A small three-phase generator at the back of a servo motor reports its speed; this is the sheet of which its stator is stacked. A six-pole ring magnet, 32 mm across, turns inside it at up to 3,000 rpm and gives about 0.75 T in the gap. The stack is 10 mm long and is bonded into a carrier with a 56.05 mm bore, against a shoulder of 53 mm bore. A 3 mm pin comes in radially through the carrier to 27 mm from the axis and must set the stack's angle. Each phase has three coils of 90 turns of 0.16 mm wire, in insulated slots. The motor is built 10,000 times a year.

Six poles at 3,000 rpm make 150 Hz, so the stator has to be of thin insulated sheet. I stamp it from 0.5 mm M400-50A, insulated on both faces, 20 sheets to a stack.

Three phases of three coils have 18 coil sides, hence 18 slots. The bore is 33 mm, 0.5 mm clear of the magnet. The teeth have parallel sides 2.8 mm apart. Each collects the flux of 5.76 mm of bore, so it carries 0.75 × 5.76 / 2.8 = 1.5 T, below saturation. The slots end 23.4 mm from the axis, which leaves a 4.6 mm yoke, and their 1.5 mm mouths let the fine wire in.

The pin needs a groove in the rim, 3.1 mm wide and 1.3 mm deep. I put it behind a tooth, where the yoke has the most metal. The outside is 56 mm, which leaves 0.05 mm for the bond.

CAD program (FreeCAD, mm):

```python
"""Tacho lamination."""

import FreeCAD as App
import Part
from FreeCAD import Vector
from math import cos, radians, sin, tan

PIN_D = 3
SHEET = 0.5
SLOTS = 18
SLOT_ANGLE = 360 / SLOTS
TACHO = dict(outside=56, bore=33, tooth=2.8, mouth=1.5, tip=17.4, bottom=23.4, corner=2,
             groove=(PIN_D + 0.1, 1.3), grooves=1)
ORIGIN = Vector(0, 0, 0)
AXIS = Vector(0, 0, 1)


def slope(degrees):
    return tan(radians(degrees))


def square(across, along):
    return [(i * across / 2, j * along / 2) for i, j in ((1, 1), (-1, 1), (-1, -1), (1, -1))]


def outline(corners):
    """A face through corners (u, v) or (u, v, radius)."""
    points = [Vector(c[0], c[1], 0) for c in corners]
    bends = []
    for i, (u, v, *radius) in enumerate(corners):
        point = points[i]
        if not radius:
            bends.append((point,))
            continue
        back = (points[i - 1] - point).normalize()
        ahead = (points[(i + 1) % len(points)] - point).normalize()
        half = back.getAngle(ahead) / 2
        reach = radius[0] / tan(half)
        middle = (back + ahead).normalize() * (radius[0] / sin(half) - radius[0])
        bends.append((point + back * reach, point + middle, point + ahead * reach))

    edges = []
    for i, bend in enumerate(bends):
        edges.append(Part.LineSegment(bends[i - 1][-1], bend[0]).toShape())
        if len(bend) == 3:
            edges.append(Part.Arc(*bend).toShape())
    return Part.Face(Part.Wire(edges))


def slot_half_width(stator, x):
    """Between parallel-sided teeth, at x from the axis."""
    half = SLOT_ANGLE / 2
    return x * slope(half) - stator["tooth"] / 2 / cos(radians(half))


def slot_corners(stator):
    """A half-closed slot on the X axis, from inside the bore outward and back."""
    side = [(stator["bore"] / 2 - 1, stator["mouth"] / 2), (stator["tip"], stator["mouth"] / 2), (stator["tip"], slot_half_width(stator, stator["tip"])),
            (stator["bottom"], slot_half_width(stator, stator["bottom"]), stator["corner"])]
    return [(x, -y, *r) for x, y, *r in side] + side[::-1]


def groove_corners(stator):
    """A groove in the rim, on the X axis."""
    width, depth = stator["groove"]
    return [(stator["outside"] / 2 + x, y, 0.3) for x, y in square(2 * depth, width)]


stator = TACHO

# Turned so that the seam of the rim falls in the groove
sheet = Part.makeCylinder(stator["outside"] / 2, SHEET).rotated(ORIGIN, AXIS, SLOT_ANGLE / 2)
sheet = sheet.cut(Part.makeCylinder(stator["bore"] / 2, SHEET))

slot = outline(slot_corners(stator)).extrude(Vector(0, 0, SHEET))
groove = outline(groove_corners(stator)).extrude(Vector(0, 0, SHEET))
cutters = [slot.rotated(ORIGIN, AXIS, i * SLOT_ANGLE) for i in range(SLOTS)]
cutters += [groove.rotated(ORIGIN, AXIS, SLOT_ANGLE / 2 + i * 360 / stator["grooves"]) for i in range(stator["grooves"])]

result = sheet.cut(cutters).removeSplitter()
Part.show(result)
```
